Half of the hood over a robot's turning frame, against dust and reaching hands. Axes: x forward from the turning axis, y outward from the arms' mid-plane, z up from the floor.

It must enclose a motor (x -204 to 41, y 157 to 287, z 1,618 to 1,748) whose cables bend at y = 312, z = 1,763. The frame below reaches from x = -420 to 424. Its bed, from z = 1,441 to 1,456, stands out to y = 292, and a tie lies across its top, out to y = 148 and up to z = 1,941. The arms and their carriage, out to y = 126, move through top and front. Where they cross the front, at x = 422 to 448, they stay above z = 1,568.

The frame's wall has five M6 threads at y = 140, at (x, z) = (-418, 1,238), (337, 1,169), (408, 1,288), (-370, 1,835) and (-415, 1,658). The other half meets it at y = 0. The lower edge is at z = 1,115. One person should lift it off. 120 a year.

A shell about 900 mm long, 840 high and 378 deep, 120 times a year: too big and too few for an injection tool, and hand laminate takes hours apiece. Vacuum-formed ABS needs one cheap mould. I count on a 3.6 mm wall after drawing.

It is drawn outward along y, so the rim has 3° of draft. Flat facets bulge out round the motor and its cables. Four grooves, 32 mm wide and 6.3 deep with their edges and roots rounded, run round the belt at 50 mm pitch and stiffen its tall, flat sides. At the ends they run along the draw, so they don't lock the part in the mould.

Routing then trims the lower edge, leaves 0.5 mm at the seam, and opens the slot for the arms out to y = 150, 24 mm clear of the carriage, with 12 mm corner radii. Five 6.6 mm holes, square to the drafted skin, take the screws.

The hood alone does not keep out hands, nor all dust. The slot stays open round the arms, 150 mm wide in this half, and at the foot there are 42 mm between frame and skin. So it is no guard. I ask the cell's designer for a fence 2 m high, nowhere within an arm's length, 850 mm, of the turning hood or of any place that the arms and their load can reach. Its gate switch must cut the drives and drop the brakes, for without brakes the arms would sink.

CAD program (build123d, mm):

```python
"""Far cover."""

import math
from build123d import *

CLEAR = {3: 3.4, 4: 4.5, 5: 5.5, 6: 6.6, 8: 9, 10: 11, 12: 13.5, 16: 17.5, 20: 22}
WALL_Y = 133
WALL_T = 15
COVER_R, COVER_T, COVER_DRAFT, COVER_FOOT, COVER_SEAM = 16, 3.6, 3, 1115, 1
BELT_LOW, BELT_HIGH, RIM_Y = 1338, 1522, 180
RIM = [(-425, BELT_LOW), (-378, 1122), (292, 1122), (422, BELT_LOW), (422, BELT_HIGH), (279, 1724), (78, 1929), (-329, 1929), (-391, 1712)]
BELT_PLAN = [(-287, 328), (-82, 362), (229, 324)]
RIDGE = [(-228, 317, 1760), (12, 317, 1760)]
GROOVE_Z, GROOVES, GROOVE_PITCH, GROOVE_W, GROOVE_DEPTH, GROOVE_R = 1355, 4, 50, 26, 8, 10
SLOT_X = (-305, 422)
SLOT_FAR = 150
SLOT_R = 12
COVER_SCREWS = [(0, 0.45), (2, 0.25), (2, 0.8), (7, 0.45), (8, 0.3)]  # side of the rim, and how far along it
LOW = (Align.CENTER, Align.CENTER, Align.MIN)


def outline(*corners):
    """A face through corners (x, y), or (x, y, radius) where one is rounded."""
    points = [corner[:2] for corner in corners]
    anticlockwise = sum(p[0] * q[1] - q[0] * p[1] for p, q in zip(points, points[1:] + points[:1])) > 0
    with BuildSketch() as sketch:
        Polygon(*(points if anticlockwise else points[::-1]), align=None)
        for x, y, radius in (corner for corner in corners if len(corner) == 3):
            fillet(sketch.vertices().sort_by_distance((x, y, 0))[0], radius)
    return sketch.sketch


def pad(face, start, end, plane=Plane.XY, mode=Mode.ADD):
    """Extrudes a face from start to end along the plane's normal."""
    extrude(plane.offset(start) * face, amount=end - start, dir=plane.z_dir, mode=mode)


def disc(diameter, start, end, points=((0, 0),), plane=Plane.XY, mode=Mode.ADD):
    with Locations(plane.offset(min(start, end))), Locations(*points):
        Cylinder(diameter / 2, abs(end - start), align=LOW, mode=mode)


def drill(diameter, points=((0, 0),), start=-500, end=500, plane=Plane.XY):
    disc(diameter, start, end, points, plane, Mode.SUBTRACT)


def cover_seats():
    """Where the walls' ears meet the inside of the cover: a point (forward, up) and the way out."""
    rim = [Vector(p) for p in RIM + [(RIM[0][0], BELT_HIGH)]]
    lean = math.radians(COVER_DRAFT)
    out = (COVER_R - COVER_T) / math.cos(lean) + (RIM_Y - WALL_Y - WALL_T) * math.tan(lean)
    seats = []
    for side, share in COVER_SCREWS:
        run = rim[side + 1] - rim[side]
        way = Vector(run.Y, -run.X).normalized()
        seats.append((rim[side] + run * share + way * out, way))
    return seats


def cover_body(grown):
    """The near half of the cover's form, grown from its core, with the grooves round its belt."""
    past = 2 * COVER_R
    rim = outline(*RIM, (RIM[0][0], BELT_HIGH))
    mouth = offset(rim, (RIM_Y + past) * math.tan(math.radians(COVER_DRAFT)), kind=Kind.INTERSECTION, mode=Mode.PRIVATE)
    corners = [(v.X, -RIM_Y, v.Y) for v in rim.vertices()] + [(v.X, past, v.Y) for v in mouth.vertices()]
    corners += [(x, -y, z) for x, y in BELT_PLAN for z in (BELT_LOW, BELT_HIGH)] + [(x, -y, z) for x, y, z in RIDGE]
    box = mouth.bounding_box()
    plan = outline((box.min.X, past), (RIM[0][0], -RIM_Y), *[(x, -y) for x, y in BELT_PLAN], (RIM[3][0], -RIM_Y), (box.max.X, past))
    slope = GROOVE_DEPTH / (GROOVE_W / 2)
    root = COVER_R - GROOVE_DEPTH - (COVER_R - grown) * math.hypot(1, slope)
    reach = (grown + 1 - root) / slope
    lips, floor = (plan.wire().offset_2d(amount) for amount in (grown + 1, root))
    with BuildPart() as groove:
        Box(1200, 1200, 2 * reach)
        add(Solid.make_loft([Pos(0, 0, -reach) * lips, floor, Pos(0, 0, reach) * lips], ruled=True), mode=Mode.SUBTRACT)
    levels, inset = [GROOVE_Z + k * GROOVE_PITCH for k in range(GROOVES)], COVER_R - grown
    with BuildPart() as body:
        ConvexPolyhedron(corners)
        offset(amount=grown)
        with Locations(*[(0, 0, z) for z in levels]):
            add(groove.part, mode=Mode.SUBTRACT)
        for off, radius in ((0, GROOVE_R + inset), ((grown - root) / slope, GROOVE_R - inset)):
            fillet([edge for edge in body.edges() for z in levels if all(abs(abs(v.Z - z) - off) < 0.01 for v in edge.vertices()) and edge.bounding_box().size.Z < 1], radius)
    return body.part


def cover_screw_places(side):
    """The seats of a cover's screws, square to its drafted outer face."""
    lean = math.radians(COVER_DRAFT)
    return [Plane((seat.X, side * (WALL_Y + WALL_T / 2), seat.Y), z_dir=(way.X, side * math.tan(lean), way.Y)).offset(COVER_T + WALL_T / 2 * math.sin(lean))
            for seat, way in cover_seats()]


FAR_SLOT = [(x, -SLOT_FAR, SLOT_R) for x in SLOT_X]


def slot_outline(slot):
    """The slot for the arms, which runs through a cover's top and down its front, seen from above."""
    return outline((SLOT_X[0], 25), *slot, (SLOT_X[1], 25))


def cover(slot):
    outer, inner = cover_body(COVER_R), cover_body(COVER_R - COVER_T)
    with BuildPart() as shell:
        add(outer)
        add(inner, mode=Mode.SUBTRACT)
        split(bisect_by=Plane.XZ.offset(COVER_SEAM / 2))
        split(bisect_by=Plane.XY.offset(COVER_FOOT))
        pad(slot_outline(slot), BELT_HIGH + 6, 2000, mode=Mode.SUBTRACT)
        for place in cover_screw_places(-1):
            drill(CLEAR[6], start=-10, end=10, plane=place)
    return shell.part


near = cover(FAR_SLOT)
with BuildPart() as shell:
    add(near)
    mirror(about=Plane.XZ, mode=Mode.REPLACE)

result = shell.part
```
